- Upright duct at the foot of a robot. It leads cables from a connector box into the round guard, and its top carries a reference mark for calibration.
- Heights are from the robot's seat. The duct is welded on a foot plate whose top is at 136 mm.
- The connector box screws on its outer face, centred at 335 mm, with M6 threads at ±46 mm across and ±72 mm up. The face stands 500 mm from the robot's axis.
- The guard's inner radius is 433 mm. It leaves a gap 134 mm wide for the duct.
- The mark's bracket sits on the outer face at 477 mm and is held by two M6 screws, at ±22 mm up and 18 mm left of the middle as seen from outside. A cap closes the top at 530 mm. An M6 screw through each side holds it, at 510 mm and 44 mm behind the outer face.
- A clamp for the cable screens, two M6 threads 36 mm apart, one above the other, goes inside on the left wall at 326 mm, 65 mm behind the outer face, and needs bare metal. So do the seats of the connector box and of the foot, which bond the screens to the robot.
- A 100 N pull on the plugs may shift the mark by 0.1 mm.
- Coolant mist; 500 a year.

The mark sets the stiffness and the guard's gap sets the width. A channel folded from 3 mm sheet does both: 126 mm wide, 76 mm deep and open toward the robot, so cables can be laid in from behind. Its sides reach 4 mm inside the guard's line, with 4 mm free beside each.

At the window for the box the channel keeps about 300,000 mm⁴. The 100 N pull, 199 mm above the foot, then moves the top by about 0.01 mm. The rest of the 0.1 mm is left for the foot.

The window is 96 × 152 mm with cut corners, which leaves metal round the four box screws. Holes for clinch nuts take the bracket's screws. Two 6 mm dowel holes are reamed together with the bracket, so the mark returns to its place.

Laser cutting and two folds need no tooling. The coat leaves the seats of the clamp and the box bare, and the underside of the foot.

The part in CadQuery (millimetres):

```python
"""Cable duct, drawn lying on its outer face: z = 0 is that face, and z points toward the robot's axis. y points up the duct, and y = 0 lies 333 above the robot's seat."""

import cadquery as cq

CLEARANCE = {3: 3.4, 4: 4.5, 5: 5.5, 6: 6.6, 8: 9, 10: 11, 12: 13.5, 16: 17.5, 20: 22, 24: 26}


def grid_of(xs, ys):
    return [(x, y) for x in xs for y in ys]


CENTRE = [(0, 0)]


class Bolts:
    """A pattern of like screws; grip is the thickness that they clamp."""

    def __init__(self, spots, size, length, grip):
        self.spots = spots
        self.size = size
        self.length = length
        self.grip = grip


SMALL_DOWEL_D = 6
CLINCH_D = 8.7  # hole of a self-clinching nut M6
DECK_Z = 130
DUCT_W = 126
DUCT_TOP = 530
DUCT_T = 3
DUCT_FOOT_Z = DECK_Z - 2
DUCT_BOLTS = Bolts(grid_of((398, 468), (-40, 40)), 10, 25, 8)
DUCT_DEPTH, DUCT_CAP_BOLT, DUCT_CAP_IN, DUCT_CAP_DOWN = 76, Bolts(CENTRE, 6, 12, DUCT_T), 44, 20
SCREEN_IN = 65
SCREEN_Z = 326
SCREEN_BOLTS = Bolts(grid_of([0], (-18, 18)), 6, 12, DUCT_T)
INLET_Z = 335
INLET_BOLTS = Bolts(grid_of((-46, 46), (-72, 72)), 6, 16, DUCT_T)


def bend_radius(t):
    return t if t < 3 else 1.5 * t


def octagon(width, height, cut):
    quarter = [(width / 2, height / 2 - cut), (width / 2 - cut, height / 2)]
    return [(x * u, y * v) for u, v in ((1, 1), (-1, 1), (-1, -1), (1, -1)) for x, y in quarter[::u * v]]


DUCT_H = DUCT_TOP - DUCT_FOOT_Z - DUCT_BOLTS.grip
DUCT_Z = DUCT_TOP - DUCT_H / 2
GAUGE_Z, GAUGE_BOLTS, GAUGE_DOWELS = 477, Bolts(grid_of([-18], (-22, 22)), 6, 12, 4), grid_of([-18], (-40, 40))
SCREEN_SEAT = cq.Plane(origin=(DUCT_W / 2 - DUCT_T, SCREEN_Z - DUCT_Z, SCREEN_IN), xDir=(0, 0, -1), normal=(-1, 0, 0))  # left bare of paint

# Folded channel
inside = (
    cq.Workplane("XY", origin=(0, 0, DUCT_T))
    .box(DUCT_W - 2 * DUCT_T, DUCT_H, DUCT_DEPTH, centered=(True, True, False))
    .edges("|Y and <Z").fillet(bend_radius(DUCT_T))
)
duct = (
    cq.Workplane("XY")
    .box(DUCT_W, DUCT_H, DUCT_DEPTH, centered=(True, True, False))
    .edges("|Y and <Z").fillet(DUCT_T + bend_radius(DUCT_T))
    .cut(inside)
)

# Cable inlet and its screws
inlet = cq.Workplane("XY", origin=(0, INLET_Z - DUCT_Z, 0))
window = inlet.polyline(octagon(96, 152, 24)).close().extrude(DUCT_T).edges("|Z").fillet(8)
inlet_holes = inlet.pushPoints(INLET_BOLTS.spots).circle(CLEARANCE[INLET_BOLTS.size] / 2).extrude(DUCT_T)

# Clinch nuts and dowels of the gauge
gauge = cq.Workplane("XY", origin=(0, GAUGE_Z - DUCT_Z, 0))
nut_holes = gauge.pushPoints([(-x, y) for x, y in GAUGE_BOLTS.spots]).circle(CLINCH_D / 2).extrude(DUCT_T)
dowel_holes = gauge.pushPoints([(-x, y) for x, y in GAUGE_DOWELS]).circle(SMALL_DOWEL_D / 2).extrude(DUCT_T)

# Screen screws in one side, cap screws in both
screen_holes = (
    cq.Workplane(SCREEN_SEAT)
    .pushPoints(SCREEN_BOLTS.spots)
    .circle(CLEARANCE[SCREEN_BOLTS.size] / 2)
    .extrude(-(SCREEN_BOLTS.grip + 1))
)
cap_holes = (
    cq.Workplane("YZ", origin=(0, DUCT_H / 2 - DUCT_CAP_DOWN, DUCT_CAP_IN))
    .circle(CLEARANCE[DUCT_CAP_BOLT.size] / 2)
    .extrude(DUCT_W, both=True)
)

result = (
    duct
    .cut(window)
    .cut(inlet_holes)
    .cut(nut_holes)
    .cut(dowel_holes)
    .cut(screen_holes)
    .cut(cap_holes)
)
```
